In a robot's hand, a short shaft turns the last reducer from a mitre gear and is carried by that reducer's input alone. Measured from the gear's apex, the gear (bore 35 mm, keyway 6 mm wide and 3.8 deep, 36 teeth of module 2.5) sits on the shaft from 48 to 74, with its teeth acting at about 40; the reducer's hollow input begins at 130, with a 20.03 mm bore, 56 deep and chamfered 1 mm at its mouth, and a keyway 6 mm wide and 2.8 deep; and the housing between them leaves a passage of 76 mm. It carries up to 35 Nm at 3000 rpm in an oil bath, the gear must be held at its exact distance from the reducer, and 400 are needed a year.

The gear overhangs its support, so bending rather than torque sets the steel. At 35 Nm the teeth push with about 875 N, 90 mm ahead of the reducer. With the side thrust that makes 80 Nm, or 101 MPa in the 20 mm end, reversing on every turn. I use 42CrMo4, turned, then ground where gear and reducer sit. If the corner where the thin end meets the middle were sharp, a crack would start there. It has a radius of 0.8 mm, which clears the chamfer of the reducer's bore and holds the peak to about 230 MPa; quenched and tempered, the steel bears about 350 without end.

The middle is 40 mm thick from 74 to 130. Its two shoulders fix the gear's distance from the reducer without spacers, and it keeps the overhang stiff; the passage leaves it ample room.

The thin end stops at 184, 2 mm short of the bottom of its bore. It slides in and is bonded there, while the key carries the torque.

Both keyways are 6 mm wide and 18 long. The one in the thin end starts 23 mm from the shoulder, away from the highest bending stress.

The part in CadQuery (millimetres):

```python
"""Stub shaft."""

import cadquery as cq

LEAD_IN = 1
KEY_W = 6
KEY_L = 18
KEY_SUNK = (3.5, 2.5)
HAND_GEAR_LENGTH = 72
INNER_D = 20
MIDDLE_D = 40
# front, back and set screw from the apex
MITRE_BORE, MITRE_FRONT, MITRE_BACK, MITRE_SCREW = 35, 48, 74, 63
A6_FACE = 202
STUB_STEP, STUB_END, STUB_KEY = A6_FACE - HAND_GEAR_LENGTH, A6_FACE - 18, A6_FACE - 40


def key_floor(d):
    return d / 2 - KEY_SUNK[d > INNER_D]


def keyway(d, z):
    return (
        cq.Workplane("YZ", origin=(key_floor(d), 0, z))
        .slot2D(KEY_L, KEY_W, 90)
        .extrude(KEY_W)
    )


STUB_FILLET = 0.8  # where the thin end meets the middle; it clears the chamfer of the reducer's bore
STUB_KEYS = [(MITRE_BORE, MITRE_SCREW), (INNER_D, STUB_KEY)]

stub = (
    cq.Workplane("XZ")
    .moveTo(0, MITRE_FRONT)
    .lineTo(MITRE_BORE / 2 - LEAD_IN, MITRE_FRONT)
    .lineTo(MITRE_BORE / 2, MITRE_FRONT + LEAD_IN)
    .lineTo(MITRE_BORE / 2, MITRE_BACK)
    .lineTo(MIDDLE_D / 2, MITRE_BACK)
    .lineTo(MIDDLE_D / 2, STUB_STEP)
    .lineTo(INNER_D / 2 + STUB_FILLET, STUB_STEP)
    .tangentArcPoint((INNER_D / 2, STUB_STEP + STUB_FILLET), relative=False)
    .lineTo(INNER_D / 2, STUB_END - LEAD_IN)
    .lineTo(INNER_D / 2 - LEAD_IN, STUB_END)
    .lineTo(0, STUB_END)
    .close()
    .revolve(360, (0, 0, 0), (0, 1, 0))
)
for d, z in STUB_KEYS:
    stub = stub.cut(keyway(d, z))

result = stub
```
